The job is to join a landing leg to the underside of a drone's frame plate. Datum: the point where the leg's axis meets that underside, x outward.

The leg is a carbon tube, 25 mm outside with a 1 mm wall, leaning outward by 15.5° from upright. The plate is 2 mm thick and ends 7.6 mm outboard of the datum. It has 4.5 mm holes at (−2, ±19) and (−20.5, 0), and a slot 8.2 mm wide and 16.2 mm long across x, centred at (−4, 0).

The part is pushed up from below through an opening in the body cover, 37 mm along x by 51 mm, centred at x = −10.5. The opening continues outward as an arch 36 mm wide or more, but its rounded top narrows to 32.7 mm at the plate's underside.

In a hard, level landing the skid pushes up with 306 N, 136 mm outboard of the datum; on the tip of the skid it can be 1.6 kN. In flight the leg hangs from this part with its share of battery, tray and payload: about 25 N at rest and 60 N at full thrust. A broken leg must be replaceable without removing this part. 800 a year.

A level landing arrives with a lever of 136 mm, about 42 N m, so the part needs a broad metal foot. A landing on the skid's tip brings five times that, and is to be tested. I mill it from 6061, with the top face cut 15.5° off square to the bore so that it lies flat under the plate.

The flange spreads round three M4 threads. The foot tips about the plate's edge, so in a level landing the inner screw holds up to 306 N × 128 / 28 = 1.4 kN, which an M4 bears. On the skid's tip it is up to 7 kN, near the breaking load of an M4, so the test must watch that screw. An oblong spigot, 16 × 8 mm and 1.8 mm high, stands in the plate's slot and takes the sideways push off the screws. It stays just below the plate's upper face.

The leg goes 30 mm deep into a 25.1 mm bore that ends in a solid floor, so the push along the leg goes into metal and not into the clamp. The bending does reach the clamp. Round the bore the barrel is 30 mm across.

For a quick leg change the barrel is slit on its outer side, and one M3 screw in a lug at the lower end closes it. It takes only 0.4 N m, because more would crush the 1 mm tube wall. That draws the screw to about 670 N and holds the leg by some 2 × 670 × 0.15 = 200 N of friction, against 60 N in flight.

In a landing the leg bends outward, against the slit side of the mouth: 40 N m over 20 mm is 2 kN in a level one. At most a third of it, 0.7 kN, pulls on the M3 screw, which bears that. On the skid's tip it can be 3.5 kN, above the 2.9 kN proof load of an M3 of class 8.8, so the test must watch the slit too.

The slit is cut by a 50 mm saw, on an arbor of 25 mm at most, with its centre 36.5 mm out from the bore's axis and 26 mm down. The saw's axis then passes 13 mm from the lug, and the arbor clears it by 0.5 mm. The axis of a 32 mm saw would pass only 4 mm from the lug, and the saw's hub is thicker than that.

CAD program (CadQuery, mm):

```python
"""Leg socket."""

import math
import cadquery as cq

CLEAR = {3: 3.4, 4: 4.5, 5: 5.5}
STRUT_D = 25
LEAD_IN = 0.4
SLIT = 1.5
SPLAY = 15.5
SOCKET_D, SOCKET_L, SOCKET_FLANGE, SOCKET_FLOOR, SOCKET_BORE = 30, 35, 9, 5, STRUT_D + 0.1
SOCKET_SCREWS = ((-2, 19), (-20.5, 0), (-2, -19))  # on its slanted face
SOCKET_KEY_X = -4
SOCKET_KEY = (16, 8, 1.8)
SOCKET_LUG, SOCKET_LUG_HALF, SOCKET_LUG_H, SOCKET_PINCH_X = 23.5, 6, 11, 19.5
SOCKET_SAW_D, SOCKET_SAW_AT = 50, (36.5, -26)  # an arbor of 25 at most clears the lug


def belt(circles):
    """The outline of a band drawn round circles (u, v, radius), which are given anticlockwise."""
    ways = [
        math.atan2(b[1] - a[1], b[0] - a[0]) - math.acos((a[2] - b[2]) / math.dist(a[:2], b[:2]))
        for a, b in zip(circles, [*circles[1:], circles[0]])
    ]

    def on(c, angle):
        return (c[0] + c[2] * math.cos(angle), c[1] + c[2] * math.sin(angle))

    band = cq.Workplane("XY").moveTo(*on(circles[0], ways[-1]))
    for k, c in enumerate(circles):
        middle = ways[k - 1] + (ways[k] - ways[k - 1]) % (2 * math.pi) / 2
        band = band.threePointArc(on(c, middle), on(c, ways[k]))
        band = band.lineTo(*on(circles[(k + 1) % len(circles)], ways[k]))
    return band.close()


SOCKET_FACE = cq.Plane(
    origin=(0, 0, 0),
    xDir=(math.cos(math.radians(SPLAY)), 0, -math.sin(math.radians(SPLAY))),
    normal=(math.sin(math.radians(SPLAY)), 0, math.cos(math.radians(SPLAY))),
)
SOCKET_PINCH_Z = -SOCKET_L + SOCKET_LUG_H / 2


def socket_lug():
    """Its barrel at the lug."""
    tongue = (
        cq.Workplane("XY", origin=(SOCKET_LUG / 2, 0, -SOCKET_L))
        .rect(SOCKET_LUG, 2 * SOCKET_LUG_HALF)
        .extrude(SOCKET_LUG_H)
        .edges("|Z and >X")
        .fillet(1)
    )
    root_x = math.sqrt((SOCKET_D / 2) ** 2 - SOCKET_LUG_HALF**2)
    return (
        cq.Workplane("XY", origin=(0, 0, -SOCKET_L))
        .circle(SOCKET_D / 2)
        .extrude(SOCKET_LUG_H)
        .union(tongue)
        .edges("|Z")
        .edges(
            cq.selectors.BoxSelector(
                (root_x - 0.5, -SOCKET_LUG_HALF - 1, -SOCKET_L),
                (root_x + 0.5, SOCKET_LUG_HALF + 1, 0),
            )
        )
        .fillet(2.2)
    )


def make_leg_socket():
    """Z runs up the strut and X outward; the slanted face lies under the lower plate. Its M3 pinch screw takes 0.4 N m: more crushes the strut."""
    flange = belt([(0, 0, SOCKET_D / 2), *[(x - 1, y, 5.5) for x, y in SOCKET_SCREWS]]).extrude(SOCKET_FLANGE, both=True)
    above = cq.Workplane(SOCKET_FACE).rect(100, 100).extrude(30)
    key = (
        cq.Workplane(SOCKET_FACE)
        .center(SOCKET_KEY_X, 0)
        .slot2D(SOCKET_KEY[0], SOCKET_KEY[1], 90)
        .extrude(SOCKET_KEY[2])
    )
    barrel = (
        cq.Workplane("XY", origin=(0, 0, -SOCKET_L))
        .circle(SOCKET_D / 2)
        .extrude(SOCKET_L - SOCKET_FLANGE)
    )
    bore = (
        cq.Workplane("XZ")
        .polyline([
            (0, -SOCKET_L),
            (SOCKET_BORE / 2 + LEAD_IN, -SOCKET_L),
            (SOCKET_BORE / 2, -SOCKET_L + LEAD_IN),
            (SOCKET_BORE / 2, -SOCKET_FLOOR),
            (0, -SOCKET_FLOOR),
        ])
        .close()
        .revolve(360, (0, 0), (0, 1))
    )
    slit = (
        cq.Workplane("XZ")
        .center(SOCKET_SAW_AT[0], SOCKET_SAW_AT[1] - SOCKET_L / 2)
        .slot2D(SOCKET_L + SOCKET_SAW_D, SOCKET_SAW_D, 90)
        .extrude(SLIT / 2, both=True)
    )
    pinch = cq.Workplane("XZ", origin=(SOCKET_PINCH_X, 0, SOCKET_PINCH_Z))
    screws = (
        cq.Workplane(SOCKET_FACE)
        .workplane(offset=1)
        .pushPoints(SOCKET_SCREWS)
        .circle(4 / 2)
        .extrude(-18)
    )
    return (
        flange.cut(above)
        .union(key)
        .union(barrel)
        .union(socket_lug())
        .cut(bore)
        .cut(slit)
        .cut(pinch.circle(CLEAR[3] / 2).extrude(SOCKET_LUG_HALF))
        .cut(pinch.circle(3 / 2).extrude(-SOCKET_LUG_HALF))
        .cut(screws)
    )


result = make_leg_socket()
```
